- Front of a guard over the stop button and key switch on a robot's back. It keeps handling and loose cloth from working them, yet both must be seen and used at once.
- It lies on a frame 150 mm wide and 94 mm high, with 5 mm corners, standing 10 mm off the back cover.
- From the frame's lower left corner: stop button at (31, 47), key switch at (108, 49).
- The button has a 30 mm bezel and a 21 mm head that stands 10 mm off the cover. The key switch has a 28 mm bezel and stands 9 mm off.
- M4 screws pass through the frame at (62, 25) and (62, 75) into the robot's side frame.
- Indoor shows, the public nearby. 4 a year.

I want the switches visible from any side, so the lid is clear acrylic, 3 mm thick, with the frame's own 150 × 94 mm outline.

A hinged cover would be one more thing to open in an emergency. Instead there is an open 42 mm hole over each switch. Round the 21 mm button head that leaves 10.5 mm, enough for a thumb. The head ends level with the lid's inner face, so it sits 3 mm below the outer one, and anything flat that leans on the guard can't press it. The price is that it takes a thumb and not a palm.

Two 4.5 mm holes on the frame's middle bar take the M4 screws, which clamp lid and frame together. Everything is cut in one laser pass, which leaves clear, smooth edges on acrylic.

The model, in CadQuery:

```python
"""Guard lid, seen from outside: x counts from the frame's left edge, y from 27 mm below its lower edge."""

import cadquery as cq

CLEAR = {3: 3.4, 4: 4.5, 5: 5.5, 6: 6.6, 8: 9}  # clearance holes
FRAME_X = 62
GUARD = (150, 94)
GUARD_AT = (75, 74)
GUARD_LID_T = 3
GUARD_HOLE = 42
GUARD_BOLTS = (52, 102)
STOP_AT = (31, 74)
KEY_AT = (108, 76)

GUARD_HOLES = [(FRAME_X, h) for h in GUARD_BOLTS]

plate = (
    cq.Workplane("XY")
    .center(*GUARD_AT)
    .rect(*GUARD)
    .extrude(GUARD_LID_T)
    .edges("|Z")
    .fillet(5)
)

holes = (
    cq.Workplane("XY")
    .pushPoints([STOP_AT, KEY_AT])
    .circle(GUARD_HOLE / 2)
    .pushPoints(GUARD_HOLES)
    .circle(CLEAR[4] / 2)
    .extrude(GUARD_LID_T)
)

result = plate.cut(holes)
```
